A drone's spray tank hangs below the frame plate on four brackets. Design this one. The datum is the plate's underside, straight above the tank's side face; x points away from the tank.

- The plate has two M5 threads, at x 16 and 34.
- The tank has two M5 threads facing outward, 159 and 189 mm below the plate, in line with the plate's.
- The tank is moulded: its threads may lie 1.3 mm off in any level direction, and their spacing may vary by 0.3 mm.
- The bracket bears 200 N downward, which allows for an uneven share, and 50 N sideways or fore and aft.
- It gets splashed with spray.
- One is needed per machine, 300 a year.

The pull is small, but it hangs 16 mm beside the nearest plate screw, and together with the sideways load it would bend a plain strip open. So the bracket is a folded angle of 3 mm aluminium, with strap, web and foot from one laser-cut blank.

The web stands square to the tank's side and ties strap to foot. It is 43 mm wide at the foot and narrows to 15 mm at 100 mm down, as the bending fades. It resists sideways loads. Fore and aft, the 34 mm fold between web and foot is the weakest place. The four brackets keep the tank level and its two screws keep the strap upright, so at most half of 50 x 159 mm = 8 N m reaches the fold. The pull runs up the web, 15.5 mm beside the plate's screws, and adds 200 x 15.5 mm = 3.1 N m. Together that is 7.1 N m, or about 140 MPa, which 5052-H32 bears with its yield of about 190 MPa. With loose tank screws it would be 11 N m and 217 MPa, and the fold would start to give, so both must be kept tight.

The foot's holes are 8 mm, which gives an M5 screw 1.5 mm of play each way under a heavy washer. On the strap the upper hole is round and sets the height; the lower one is a slot. A round relief where the two bends meet keeps the sheet from tearing. Sheet 5052 folds without cracking and resists the splashes.

CAD program (build123d, mm):

```python
"""Front left hanger."""

from build123d import *

CLEAR = {3: 3.4, 4: 4.5, 5: 5.5, 6: 6.6}  # clearance holes
PLATE_T = 3
DECK = 25  # from the drone's zero level down to the plate's top; TANK_Z, the tank's top, counts from that level too
TANK_Z = -152
TANK_HALF = 118
HANGER_T, HANGER_EDGE, HANGER_WEB, HANGER_ROUND = 3, 10, 14, 4  # from the screws to the free edge and to the web
WEB_TOP, WEB_LOW, WEB_TAPER = 43, 15, (14, 100)  # its widths, and the depths between which it narrows
HANGER_BOLTS = (16, 34)
HANGER_HOLE = 8
HANGER_SLOT = 8.5
FRONT_HANGER = (TANK_HALF, -120, (-35, -65))
OUT = Rot(0, 90, 0)
CUT = Mode.SUBTRACT


def hanger_depth(height):
    """How far a screw of the tank lies under the plate; its height counts from the tank's top."""
    return -DECK - PLATE_T - TANK_Z - height


def hanger_length(heights):
    return hanger_depth(min(heights)) + HANGER_EDGE + 2


def hanger_web(heights):
    """The flat of the web between its two bends, with their corner relieved."""
    bend, length = 2 * HANGER_T, hanger_length(heights)
    with BuildSketch() as web:
        Polygon((bend, -bend), (bend, -length), (WEB_LOW, -length), (WEB_LOW, -WEB_TAPER[1]), (WEB_TOP, -WEB_TAPER[0]), (WEB_TOP, -bend), align=None)
        fillet(web.vertices().filter_by(lambda v: (v.X, v.Y) == (WEB_LOW, -length)), HANGER_ROUND)
        with Locations((bend, -bend)):
            Circle(HANGER_T, mode=CUT)
    return web.sketch


def hanger_flange():
    """The section of a flange with its bend; its outer face lies on x = 0."""
    t = HANGER_T
    with BuildSketch() as section:
        Polygon((0, -HANGER_EDGE), (t, -HANGER_EDGE), (t, HANGER_WEB), (2.5 * t, HANGER_WEB), (2.5 * t, HANGER_WEB + t), (0, HANGER_WEB + t), align=None)
        fillet(section.vertices().filter_by(lambda v: (v.X, v.Y) == (0, HANGER_WEB + t)), 2 * t)
        fillet(section.vertices().filter_by(lambda v: (v.X, v.Y) == (t, HANGER_WEB)), t)
        Rectangle(4 * t, 4 * HANGER_WEB, mode=Mode.INTERSECT)
    return section.sketch


heights = FRONT_HANGER[2]

t, length = HANGER_T, hanger_length(heights)
upper, lower = map(hanger_depth, heights)
with BuildPart() as angle:
    extrude(Plane.XZ.offset(-HANGER_WEB) * hanger_web(heights), amount=t, dir=(0, 1, 0))
    extrude(Pos(0, 0, -3 * t) * hanger_flange(), amount=length - 3 * t, dir=(0, 0, -1))
    extrude(Pos(3 * t, 0, 0) * OUT * hanger_flange(), amount=WEB_TOP - 3 * t, dir=(1, 0, 0))
    fillet(angle.edges().group_by(Axis.Y)[0].filter_by(lambda edge: abs(edge.length - t) < 0.01), HANGER_ROUND)
    with Locations(*[(x, 0) for x in HANGER_BOLTS]):
        Cylinder(HANGER_HOLE / 2, 2 * t, mode=CUT)
    with BuildSketch(Plane.YZ):
        with Locations((0, -upper)):
            Circle(CLEAR[5] / 2)
        with Locations((0, -lower)):
            SlotOverall(HANGER_SLOT, CLEAR[5], rotation=90)
    extrude(amount=t, mode=CUT)

result = angle.part
```
